Needed: the outer half of a model tank's road wheel, 240,000 a year. It carries the wheel's bearing and joins a simpler inner disc. All distances are from the track's middle plane.

- Axle: fixed steel, 4 mm across, ending 1.2 mm outboard with an M2.5 thread. A 6 mm washer and a pan-head screw close it; they must not stand out of the hub.
- The suspension arm's boss ends 12.2 mm inboard.
- Inner disc: an 8 mm hole, from 2.4 to 6.6 mm inboard.
- Track horns, 2.4 mm thick and 5 mm high, pass between the two discs.
- Rubber tyre: moulded bore 40.7 mm, outside 47 mm, covering 2.4 to 11.6 mm outboard. Its bore has a ring groove 0.9 mm deep, deepest at 5.8 mm.
- Load up to 13 N at the tread, at about 280 rpm, on dusty ground.
- The face shows: dished, with six pockets.

This half shows, carries a light load and is glued to its partner, so I mould it in ABS.

The hub reaches 12 mm inboard as a spigot and ends 1 mm outboard, a 13 mm bearing with 0.2 mm of play to boss and washer. Its bore is 4.2 mm at the ends and 4.14 mm in the middle, where two core pins meet. Only the 2.5 mm near each end has draft; the 7.7 mm between is straight. The spigot is just under 8 mm across and takes the inner disc. Behind it a shoulder of 7 mm radius keeps the discs 4.8 mm apart, so a horn has 1.2 mm each side.

Washer and screw head sit in a mouth 5.6 mm deep.

The rim is 41.6 mm across and stretches the tyre by 2 %. A bead 0.9 mm high fills its groove and keeps it on. The bead's crest is also the parting line, so the gate's mark hides under the rubber.

The disc is 2.2 mm thick at its thinnest ring. The six pockets go down to 1.8 mm and take out the thick material near the hub.

The model, in CadQuery:

```python
"""Outer wheel."""

import math
import cadquery as cq

RIM_R = 20.8
RIM_IN = 19.7
DISC_BACK = 2.4
RIM_TOP = 12.2
DISH = [(19.2, 6.4), (17.8, 6.2), (17.4, 4.6), (15.5, 4.6)]  # from the rim's foot inward
HUB_R, HUB_TOP, HUB_MOUTH, HUB_FLOOR = 7, 6.6, 5.6, 1
SPIGOT_R, SPIGOT_END = 4, -12  # the wheel runs on the axle from here to its hub's floor
BEAD_R, BEAD_Z = RIM_R + 0.9, 5.8  # a bead round the rim keeps the tyre on
BEAD = [(RIM_R, BEAD_Z - 0.2), (BEAD_R, BEAD_Z), (BEAD_R - 0.02, BEAD_Z + 1.4), (RIM_R, BEAD_Z + 2.4)]
POCKETS, POCKET, POCKET_FLOOR = 6, [(7.6, -1.8), (14.4, -4.2), (14.4, 4.2), (7.6, 1.8)], 4.2
STUD_AT, STUD_R, STUD_TOP = 10.2, 0.9, 5.4  # one in each pocket
AXLE_D = 4
RUN_PLAY = 0.2


def ring(profile):
    """A profile of (radius, z) turned about z."""
    return cq.Workplane("XZ").polyline(profile).close().revolve(360, (0, 0, 0), (0, 1, 0))


def post(radius, z0, z1, draft):
    """A round boss or core pin that has this radius at z1 and widens toward z0."""
    return ring([(0, z0), (radius + abs(z1 - z0) * math.tan(math.radians(draft)), z0), (radius, z1), (0, z1)])


def wheel_disc(top):
    """Rim and dished disc of a road wheel, without its hub's bore."""
    disc = ring([(0, DISC_BACK), (RIM_R - 0.04, DISC_BACK), *BEAD, (RIM_R - 0.08, top - 0.3), (RIM_R - 0.3, top), (RIM_IN, top), *DISH, (HUB_R, HUB_TOP), (0, HUB_TOP)])
    pocket = (
        cq.Workplane(cq.Plane(origin=(0, 0, HUB_TOP), xDir=(1, 0, 0), normal=(0, 0, -1)))
        .placeSketch(cq.Sketch().polygon([*POCKET, POCKET[0]]).vertices().fillet(0.8))
        .extrude(HUB_TOP - POCKET_FLOOR, taper=8)
    )
    stud = post(STUD_R, POCKET_FLOOR, STUD_TOP, 5).translate((STUD_AT, 0, 0))
    for i in range(POCKETS):
        angle = i * 360 / POCKETS
        disc = disc.cut(pocket.rotate((0, 0, 0), (0, 0, 1), angle))
        disc = disc.union(stud.rotate((0, 0, 0), (0, 0, 1), angle))
    return disc


bore = (AXLE_D + RUN_PLAY) / 2
result = (
    wheel_disc(RIM_TOP)
    .union(ring([(0, DISC_BACK), (HUB_R + 0.2, DISC_BACK), (HUB_R, -DISC_BACK), (SPIGOT_R - 0.02, -DISC_BACK), (SPIGOT_R - 0.13, SPIGOT_END + 0.4), (SPIGOT_R - 0.5, SPIGOT_END), (0, SPIGOT_END)]))
    .cut(ring([(0, HUB_TOP), (HUB_MOUTH, HUB_TOP), (HUB_MOUTH - 0.2, HUB_FLOOR), (bore, HUB_FLOOR), (bore - 0.03, HUB_FLOOR - 2.5), (bore - 0.03, SPIGOT_END + 2.8), (bore, SPIGOT_END + 0.3), (bore + 0.3, SPIGOT_END), (0, SPIGOT_END)]))
)
```
